A welding torch lies in a 90 degree vee and is pressed down by a hinged lid. Welders change torches often and wear gloves, so nothing should come loose. 800 lids a year.

From the lid's hinge pin, forward and down:
- The pin is 4 mm across, in a knuckle 10 mm wide with a radius of 4.5 mm. The jaw is 26 mm wide.
- A 16 mm torch has its axis 16 mm forward and 10.7 mm down; a 22 mm torch, 16 mm forward and 6.4 mm down.
- An M6 bolt swings up from a pivot 32 mm forward and 20 mm down. Its knob, on an 18 mm washer, presses on the lid with up to 500 N.
- It sits close to the arc.

The lid is a bar of 6061-T6, 26 mm wide and 11 mm thick, milled and anodised. A fork 10.4 mm wide fits over the knuckle. At the front a 6.6 mm slot is open at its end, so the bolt swings out after a few turns and its knob stays on.

Under the lid is a 120 degree vee, 13 mm from the pin. A 22 mm torch touches both its flanks; a 16 mm torch touches the front one, which presses it into the jaw. The root has a 10 mm radius, which leaves 6.5 mm of metal above it. At 500 N, 19 mm away, that section carries 9.5 N m on 186 mm³, or 51 MPa.

The slot stops 2 mm short of the vee's flank. With a 22 mm torch the bolt therefore leans about 11 degrees and the knob bears on one side, which I accept for the thickest torch.

The part in OpenSCAD (millimetres):

```openscad
// Jaw lid. About its pin.

$fn = 96;
eps = 0.01;

JAW_WIDTH = 26;
LID_VEE = 6;
LID_VEE_Y = 13;
JAW_PIN_D = 4;
KNUCKLE = [10, 4.5];
LID_Y = [-5, 43];
LID_Z = [-4.5, 6.5];
LID_VEE_R = 10;

LID_FORK = [KNUCKLE[0] + 0.4, 8];
LID_SLOT = [6.6, 29];

module oblong(a, b, radius) {
    offset(r = radius) offset(delta = -radius)
        translate([a[0], b[0]]) square([a[1] - a[0], b[1] - b[0]]);
}

module slot(start, end, width) {
    hull()
        for (p = [start, end])
            translate(p) circle(d = width);
}

// The vee across the underside, with a rounded root.
module vee() {
    half = (LID_VEE + eps) * tan(60);
    root = LID_Z[0] + LID_VEE - LID_VEE_R / sin(60);
    polygon(concat(
        [[LID_VEE_Y - half, LID_Z[0] - eps], [LID_VEE_Y + half, LID_Z[0] - eps]],
        [for (i = [0:16])
            let (a = 60 + 60 * i / 16)
            [LID_VEE_Y + LID_VEE_R * cos(a), root + LID_VEE_R * sin(a)]]
    ));
}

module lid_sketch() {
    difference() {
        hull()
            for (z = [LID_Z[0], LID_Z[1]], end = [[0, 2, 1], [1, 1, -1]]) {
                r = end[1];
                translate([LID_Y[end[0]] + end[2] * r, z + (z < 0 ? r : -r)])
                    circle(r);
            }
        vee();
    }
}

module lid_notches() {
    oblong([-LID_FORK[0] / 2, LID_FORK[0] / 2], [LID_Y[0] - 8, LID_FORK[1]], 3.4);
    slot([0, LID_SLOT[1]], [0, LID_Y[1] + 6], LID_SLOT[0]);
}

difference() {
    rotate([90, 0, 90])
        linear_extrude(height = JAW_WIDTH, center = true)
            lid_sketch();

    linear_extrude(height = 20, center = true)
        lid_notches();

    // pin
    rotate([0, 90, 0])
        cylinder(d = JAW_PIN_D + 0.1, h = JAW_WIDTH + 2, center = true);
}
```
